- Carries the twist from two finger caps into the PTFE head of a funnel's stopper.
- Datum: the stopper's axis, x = 0, with x along the bar.
- Head: a hole of 7.5 mm from x = -11.5 to 11.5, its mouths opened to 7.8 mm. The bar is pushed in from one side and must sit tight.
- Caps: their mouths lie at x = ±15.5 and must rest against the bar. Each bore is 5.0 mm across and parallel for 6 mm, then narrows with 1 degree of draft a side to a floor at 12 mm. The mouth has a 0.5 mm chamfer.
- Each bore has a groove of 5.25 mm diameter, from 2.9 to 4.1 mm behind the mouth, for a snap. Its flank toward the mouth stands at 30 degrees, the other at 15.
- 40 N sideways on a cap's end, 13.5 mm beyond its mouth.
- Splashes of solvent, up to 60 °C. One per stopper, 5,000 a year.

The caps' bores set the thinnest section, and that settles the material. A 5.05 mm peg loaded with 40 N at 13.5 mm bends with 540 / 12.6 = 43 MPa at its root. Polypropylene yields near 30; acetal bears it and turns cleanly from 8 mm rod.

The middle is 7.6 mm across, 0.1 mm over the head's hole. It ends in shoulders at x = ±15.5, where the caps stop. Both halves are alike, so one lathe program cuts each end.

A smooth middle does not stay tight: PTFE creeps, the 0.1 mm press slackens, and the bar can then slide along the hole. So ten V-grooves run round it, 1 mm apart and 0.25 mm deep, from x = -4.75 to 4.75, and the lands between them stay at 7.6 mm. The PTFE settles into the grooves and holds the bar. The fingers push across the bar and don't turn it in its hole, so grooves are enough, and the lathe cuts them without a knurling tool.

The pegs are 0.05 mm tight in the bores. They run parallel for 6 mm, then follow the draft, and at 11 mm they stop 1 mm short of the floor. A bead of 5.25 mm sits 3 to 4 mm from the shoulder, inside the groove. Its outer flank rises at 15 degrees, so the cap goes on easily, and its inner one at 30 degrees holds the cap back. The 0.5 mm radius at the root fits inside the cap's chamfer.

The model, in FreeCAD:

```python
"""Stopper bar."""

from math import radians, tan
import FreeCAD as App
import Part
from FreeCAD import Vector

PRESS = 0.1
DRAFT = 1
CROSS_HOLE_D = 7.5
GROOVES, GROOVE_PITCH, GROOVE_DEPTH = 10, 1, 0.25  # in the middle of the seat; the PTFE settles into them
ARM_X, ARM_CHAMFER = 15.5, 0.2
PEG_L, PEG_PRESS, PEG_CHAMFER, PEG_ROOT_R = 11, 0.05, 0.4, 0.5
SEAT_L = 6  # peg and bore are parallel so far, and follow the draft beyond
SNAP_D, SNAP_Z, SNAP_L = 5.25, 3, 1  # the bead snaps into a groove 5% over the bore, which strips off the core pin
SNAP_RAMP = 15
SNAP_CATCH = 30
GRIP_BORE_D = 5
ARM_D, PEG_D = CROSS_HOLE_D + PRESS, GRIP_BORE_D + PEG_PRESS


def drafted_r(d, z):
    """Radius of a peg or a grip's bore beyond its seat of diameter d, z from the grip's mouth."""
    return d / 2 - (z - SEAT_L) * tan(radians(DRAFT))


def snap(d, z0, z1):
    """Lead-in, crest and catch of a peg's bead or a grip's groove on a seat of diameter d; the crest runs from z0 to z1."""
    rise = (SNAP_D - d) / 2
    return [(z1 + rise / tan(radians(SNAP_RAMP)), d / 2), (z1, SNAP_D / 2),
            (z0, SNAP_D / 2), (z0 - rise / tan(radians(SNAP_CATCH)), d / 2)]


BAR_END = [(ARM_X + PEG_L, 0),
           (ARM_X + PEG_L, drafted_r(PEG_D, PEG_L) - PEG_CHAMFER), (ARM_X + PEG_L - PEG_CHAMFER, drafted_r(PEG_D, PEG_L - PEG_CHAMFER)),
           (ARM_X + SEAT_L, PEG_D / 2), *snap(PEG_D, ARM_X + SNAP_Z, ARM_X + SNAP_Z + SNAP_L), (ARM_X, PEG_D / 2),
           (ARM_X, ARM_D / 2 - ARM_CHAMFER), (ARM_X - 2 * ARM_CHAMFER, ARM_D / 2)]
# V-grooves of 90 degrees: edge, root and edge of each
SEAT_GROOVES = [(GROOVE_PITCH * ((GROOVES - 1) / 2 - i) + side * GROOVE_DEPTH, ARM_D / 2 - (1 - abs(side)) * GROOVE_DEPTH)
                for i in range(GROOVES) for side in (1, 0, -1)]


def is_peg_root(edge):
    """Whether an edge is the circle where a peg meets the arm."""
    return (isinstance(edge.Curve, Part.Circle) and abs(abs(edge.Curve.Center.x) - ARM_X) < 1e-3
            and abs(edge.Curve.Radius - PEG_D / 2) < 1e-3)


profile = [*BAR_END, *SEAT_GROOVES, *[(-x, y) for x, y in reversed(BAR_END)], BAR_END[0]]
bar = Part.Face(Part.makePolygon([Vector(x, y, 0) for x, y in profile])).revolve(Vector(0, 0, 0), Vector(1, 0, 0), 360)
bar = bar.makeFillet(PEG_ROOT_R, [edge for edge in bar.Edges if is_peg_root(edge)])

result = bar
Part.show(result)
```
